This is the body of a 7.5 kW fan-cooled motor, 3,000 a year. Distances run back from its front face.

- Stator: 190.25 mm outside, 150 long, front end at 38. It must hold 25 Nm up to 110 °C.
- End shields at 0 and 210: spigots Ø190 x 4, four M6 screws on a 222 mm circle at top, bottom and sides.
- Terminal box, centred at 59: underside 121.6 above the axis, M6 screws 76 along by 68 across. Leads rise through a 12 x 52 opening at 30. An M5 earth terminal sits at 43, 40 to one side, 125.6 up; box and frame must connect electrically.
- Support: M8 screw at 129, face 125 below the axis.
- A Ø64 pipe starts 63 to one side and 135 below the axis, then curves outward.
- Fan air comes from behind; the fan cover's 258 mm mouth begins at 208.

The frame must shed heat, grip the stator and carry everything bolted to the motor. Die-cast A380 gives the fins for nothing once the tool exists. Each of the four sides has thirteen parallel fins at 12.5 mm pitch, so one slide per side forms them.

The wall is 5 mm, around a Ø190 bore turned in one chucking with both registers. The stator is 0.25 mm larger and drops into the heated frame, against a shoulder at 38 mm. Aluminium outgrows steel by about 10 µm per metre and kelvin, so the grip is lost only 0.25 / (190 x 10e-6) = 130 K above 20 °C. At the 110 °C asked, about 0.08 mm of it is left.

Underneath, the fins are 11 mm shorter, because full ones would cut into the pipe; they rise again near the fan cover. On top, four Ø12 stops carry the terminal box and a Ø10 boss carries the earth screw. All five stay free of paint so that they conduct.

The part in CadQuery (millimetres):

```python
"""Motor frame. z runs back along the axis from the front face, and x is up."""

from math import radians, sqrt, tan
import cadquery as cq

STOCK = 0.6
DRAFT = 2
DEEP_DRAFT = 0.6
PITCH = {4: 0.7, 5: 0.8, 6: 1, 8: 1.25, 10: 1.5}
TAP_DRILL = {4: 3.3, 5: 4.2, 6: 5, 8: 6.8, 10: 8.5}
THREAD = {4: 10, 5: 10, 6: 14, 8: 17, 10: 16}  # depth of blind threads
FRAME_FRONT = 222
FRAME_REAR = 432
CORE_FRONT = 260
SUPPORT_AT = 351
EAR_D = 18
FRAME_L = FRAME_REAR - FRAME_FRONT
FRAME_R, FRAME_FIN_R, FRAME_FIN_PITCH, CORNER_FIN = 100, 124, 12.5, 106
FIN_NOTCHES, SIDE_BOSSES = (66, 168), ((71, 10), (100, 7), (129, 14), (157, 7))
LUG_R = 111
LUG_W = 15
LUG_L = 20
SHIELD_SPIGOT = 4
STATOR_D = 190
STATOR_STOP_D = 187
BOX_X = 281
BOX_L = 108
BOX_W = 130
BOX_PAD = 120
RUBBER_GAP = 1.6
BOX_SEAT = (96, 110)
BOX_SCREWS = (76, 68)
BOX_STOP_D, EARTH_BOSS_D = 12, 10  # bare bosses of the frame: the box stands on four, the earth terminal on a fifth
LEAD_WINDOW = (12, 52)
LEAD_X = -29
EARTH_SEAT = 4
EARTH_AT = (-16, -40)


def lean(height, angle=DRAFT):
    return abs(height) * tan(radians(angle))


def across(x, z, way, y=0):
    """A workplane square to the x axis that faces way, 1 or -1, with its own x along the frame."""
    return cq.Workplane(cq.Plane((x, y, z), (0, 0, 1), (way, 0, 0)))


def revolved(points):
    return cq.Workplane("XZ").polyline(points).close().revolve(360, (0, 0, 0), (0, 1, 0))


def boss(places, d, root, tip, angle=DRAFT):
    """A drafted boss or core pin, d across at its tip."""
    body = revolved([(0, root), (d / 2 + lean(tip - root, angle), root), (d / 2, tip), (0, tip)]).val()
    return places.eachpoint(lambda loc: body.moved(loc), True)


def prism(places, length, width, radius, height, angle=DRAFT):
    """A drafted block with rounded corners."""
    profile = cq.Sketch().rect(length, width).vertices().fillet(radius)
    body = cq.Workplane("XY").placeSketch(profile).extrude(height, taper=angle).val()
    return places.eachpoint(lambda loc: body.moved(loc), True)


def tapped(d, places):
    """Blind threads that start at the places."""
    depth, r = THREAD[d], TAP_DRILL[d] / 2
    drilled = depth + 2 * PITCH[d]
    hole = revolved([(0, -1), (d / 2, -1), (d / 2, depth), (r, depth), (r, drilled), (0, drilled + lean(r, 20))]).val()
    return places.eachpoint(lambda loc: hole.moved(loc), True)


def cored(d, places, depth=None):
    """Core pins for holes that are then drilled and tapped."""
    depth = depth or THREAD[d] + 2 * PITCH[d]
    return boss(places, TAP_DRILL[d] - 0.5 - 2 * lean(depth, 1.2), -1, depth, 1.2)


BOX_Z = BOX_X - FRAME_FRONT
EARTH_Z, EARTH_Y = BOX_Z + EARTH_AT[0], -EARTH_AT[1]
SUPPORT_Z = SUPPORT_AT - FRAME_FRONT
BOX_THREADS = across(BOX_PAD + RUBBER_GAP, BOX_Z, -1).rarray(*BOX_SCREWS, 2, 2)
SUPPORT_THREAD = across(-FRAME_FIN_R - 1, SUPPORT_Z, 1)
EARTH_THREAD = across(BOX_PAD + RUBBER_GAP + EARTH_SEAT, EARTH_Z, -1, EARTH_Y)
STATOR_STOP, FRAME_REGISTER = CORE_FRONT - FRAME_FRONT, SHIELD_SPIGOT + 1
CORES_MEET = STATOR_STOP + 14
FRAME_BORE = [(STATOR_D / 2 + 0.5, FRAME_L), (STATOR_D / 2, FRAME_L - 0.5), (STATOR_D / 2, STATOR_STOP),
              (STATOR_STOP_D / 2 - 1, STATOR_STOP), (STATOR_STOP_D / 2 - 1, FRAME_REGISTER)]
ENDS = (cq.Plane((0, 0, 0), (1, 0, 0), (0, 0, 1)), cq.Plane((0, 0, FRAME_L), (1, 0, 0), (0, 0, -1)))


def side_fin(k, drop):
    """A fin with the outline (r, z), thinning outward."""
    thick = 4.2
    y = k * FRAME_FIN_PITCH
    root = max(sqrt((FRAME_R - 3) ** 2 - y ** 2), abs(y))
    full = CORNER_FIN if abs(k) == 6 else sqrt(FRAME_FIN_R ** 2 - y ** 2)
    tip = full - drop
    wide, deep = {5: (14, 9), 6: (5, 19)}.get(abs(k), (0, 0))  # room for the screws of bolt-on feet
    notched = wide and not drop
    floor = tip - deep

    edge = [(root, 2), (tip - 10, 4), (tip, 14)]
    if notched:
        for z in FIN_NOTCHES:
            edge += [(tip, z - wide - 2), (floor, z - wide), (floor, z + wide), (tip, z + wide + 2)]
    if drop:
        edge += [(tip, FRAME_L - 36), (full, FRAME_L - 24)]  # full height at the fan cover's mouth
    edge += [(full, FRAME_L - 3), (root, FRAME_L - 1)]

    blade = cq.Workplane("XZ").polyline(edge).close().extrude(thick, both=True)
    if notched:
        blade = blade.edges("|Y").filter(lambda e: abs(e.Center().x - floor) < 0.01).fillet(3)

    low, high = root - 1, full + 1
    thin = thick / 2 - lean(high - low, 1.1)
    section = (
        cq.Workplane("XY")
        .polyline([(low, -thick / 2), (high, -thin), (high, thin), (low, thick / 2)])
        .close()
        .extrude(FRAME_L)
    )
    return blade.intersect(section).translate((0, y, 0))


def frame_side(drop=0):
    """Thirteen parallel fins and two lugs, as one slide of the die forms them."""
    side = cq.Workplane("XY")
    for k in range(-6, 7):
        side = side.union(side_fin(k, drop))
    for z in (LUG_L / 2, FRAME_L - LUG_L / 2):
        side = side.union(prism(across(FRAME_R - 3, z, 1), LUG_L + 2 * STOCK, LUG_W + 1, 1, LUG_R + 10 - FRAME_R, 1))
    return side


def motor_frame_casting():
    foot = 42
    axis = (0, 0, 0), (0, 0, 1)
    side = frame_side()
    frame = cq.Workplane("XY")
    for angle in (-90, 0, 90):
        frame = frame.union(side.rotate(*axis, angle))
    frame = frame.union(frame_side(11).rotate(*axis, 180))  # low fins underneath clear the inlet pipe

    corner = (
        cq.Workplane("XZ")
        .polyline([(FRAME_R - 3, 1), (FRAME_FIN_R - 3, 8), (FRAME_FIN_R - 3, FRAME_L - 16),
                   (FRAME_R + 8, FRAME_L - 2), (FRAME_R - 3, FRAME_L - 1)])
        .close()
        .extrude(4.4 / 2, both=True)
    )
    for angle in (45, 135, 225, 315):
        frame = frame.union(corner.rotate(*axis, angle))

    # seat and well of the terminal box
    box_down = across(BOX_PAD, BOX_Z, -1)
    frame = (
        frame
        .cut(prism(across(BOX_PAD - 1, BOX_Z, 1), BOX_L + 4, BOX_W + 10, 4, 20, -5))
        .union(prism(across(BOX_PAD - foot, BOX_Z, 1), BOX_SEAT[0] + 2, BOX_SEAT[1] + 2, 8, foot, 1.4))
        .cut(prism(box_down, BOX_SEAT[0] - 7, BOX_SEAT[1] - 7, 4, foot, 1.4))
    )
    box_bosses = across(BOX_PAD, BOX_Z, 1).rarray(*BOX_SCREWS, 2, 2)
    box_ribs = box_down.rarray(BOX_SCREWS[0] + 10, BOX_SCREWS[1], 2, 2)
    earth = across(BOX_PAD, EARTH_Z, 1, EARTH_Y)
    frame = (
        frame
        .union(boss(box_bosses, BOX_STOP_D, -foot, RUBBER_GAP, DEEP_DRAFT))
        .union(prism(box_ribs, 6, 5, 1, foot, -1))
        .union(boss(earth, EARTH_BOSS_D, -foot, RUBBER_GAP + EARTH_SEAT, DEEP_DRAFT))
        .union(prism(across(BOX_PAD, LUG_L - 4, -1), 10, LUG_W + 1, 2, foot, -1))  # the top lug runs on into the well
    )

    for z, d in SIDE_BOSSES:
        for way in (-1, 1):
            spot = cq.Workplane(cq.Plane((0, 0, z), (0, 0, 1), (0, way, 0)))
            frame = frame.union(boss(spot, d, FRAME_R - 3, FRAME_FIN_R + 0.5, 1))
            frame = frame.cut(boss(spot, d - 5, FRAME_FIN_R + 1, FRAME_R if d > 8 else FRAME_FIN_R - 5))
    frame = frame.union(boss(across(0, SUPPORT_Z, -1), EAR_D - 2, FRAME_R - 3, FRAME_FIN_R + 1, 1))
    frame = frame.union(revolved([(0, -STOCK), (FRAME_R, -STOCK), (FRAME_R, FRAME_L + STOCK), (0, FRAME_L + STOCK)]))

    # the bore, and a pocket and a hole in each lug, drawn from both ends
    centre = cq.Workplane("XY")
    frame = frame.cut(boss(centre, STATOR_STOP_D, -1, CORES_MEET, 1))
    frame = frame.cut(boss(centre, STATOR_STOP_D - 1, FRAME_L + 1, CORES_MEET, 0.55))
    for end in ENDS:
        pockets = cq.Workplane(end).workplane(offset=-1).polarArray(FRAME_R + 2.5, 0, 360, 4)
        frame = frame.cut(prism(pockets, 5.5, 9, 1.5, LUG_L - 2))
        frame = frame.cut(cored(6, cq.Workplane(end).polarArray(LUG_R, 0, 360, 4)))

    return (
        frame
        .cut(cored(6, BOX_THREADS, 26))
        .cut(cored(8, SUPPORT_THREAD, 26))
        .cut(cored(5, EARTH_THREAD, 32))
        .cut(prism(across(BOX_PAD - 15, BOX_Z + LEAD_X, -1), *LEAD_WINDOW, 4, 20))
    )


bore = STATOR_D / 2
frame = motor_frame_casting().intersect(
    revolved([(bore + 0.5, 0), (150, 0), (150, FRAME_L), *FRAME_BORE, (bore, FRAME_REGISTER), (bore, 0.5)])
)
for end in ENDS:
    frame = frame.cut(tapped(6, cq.Workplane(end).polarArray(LUG_R, 0, 360, 4)))
frame = frame.cut(tapped(6, BOX_THREADS)).cut(tapped(8, SUPPORT_THREAD)).cut(tapped(5, EARTH_THREAD))

result = frame.solids().sort(lambda solid: solid.Volume()).last()
```
